Beside each arcing finger of a 690 V load switch, this insulating holder keeps three U-shaped steel plates in the opening gap and shields a second finger, 36 mm away, from hot gas. Measured from the arcing finger's edge, the pole's mid-height and the contacts' mid-plane, the plates, 48 x 30 x 1 mm, stand at 3, 6 and 9 mm between heights 34 and 64; two facing housing pockets, 5 mm deep, span 0.2 to 15.3 mm and heights 33.7 to 65.8, with floors 26.8 mm either side of the mid-plane. Copper bars slide through up to height 46 and 15.5 mm either side of that plane, the gas must escape past the top, and 24,000 chutes are needed a year.

Only the two ends of the plates need holding, so the chute is a pair of cheeks, 4 mm thick, joined by one shield. The top stays open for the gas between the plates.

It is compression moulded in BMC, which does not melt beside the arc. The grooves run along the press direction and widen towards their mouth, so they release without an undercut. They are 1.1 mm wide at the closed end, and 1.5 mm of cheek stops the plates there. At the mouth nothing holds the plates until the chute sits in its pockets, whose walls then close the grooves with 0.3 mm to spare. No clips or glue are needed.

The shield is 2.5 mm thick and stands on the side towards the second finger. It comes down only 16 mm, to height 49.5, so the bars pass 3.5 mm below it. The cheeks' inner faces are 45 mm apart, 7 mm clear of the bars at each side.

The part in CadQuery (millimetres):

```python
"""Arc chute. Two grooved cheeks hold the plates; the shield between them keeps the gas off the second finger.

x counts from the arcing finger's edge and y from the contacts' mid-plane. z = 0 is the chute's top, at height 65.5,
and z runs from there towards the pole's mid-height, so the part is drawn upside down.
"""

import cadquery as cq

DRAFT = 0.5
GAP = 0.3
CHUTE_L = 31.5
CHUTE_W = 53
CHUTE_X = (0.5, 15)
CHEEK = 4
SHIELD_T = 2.5
SHIELD_L = 16
SPLITTER_XS = (3, 6, 9)
SPLITTER_L = 30
SPLITTER_W = 48
SPLITTER_T = 1
RUN = 0.1


def prism(w, h, z0, z1, r, draft=DRAFT):
    """The outline at z0, drawn to z1 and narrowing by the draft."""
    outline = cq.Sketch().rect(w, h).vertices().fillet(r)
    return cq.Workplane("XY", origin=(0, 0, z0)).placeSketch(outline).extrude(z1 - z0, taper=draft)


cheek = prism(CHUTE_X[1] - CHUTE_X[0], CHEEK, 0, CHUTE_L, 0.8)
shield = prism(SHIELD_T, CHUTE_W - CHEEK, 0, SHIELD_L, 0.5)
groove = prism(SPLITTER_T + RUN, SPLITTER_W + GAP, CHUTE_L - SPLITTER_L, CHUTE_L, 0.1, -DRAFT)

chute = shield.translate((CHUTE_X[1] - 1 - SHIELD_T / 2, 0, 0))
for side in (-1, 1):
    chute = chute.union(cheek.translate((sum(CHUTE_X) / 2, side * (CHUTE_W - CHEEK) / 2, 0)))
for x in SPLITTER_XS:
    chute = chute.cut(groove.translate((x, 0, 0)))

result = chute
```
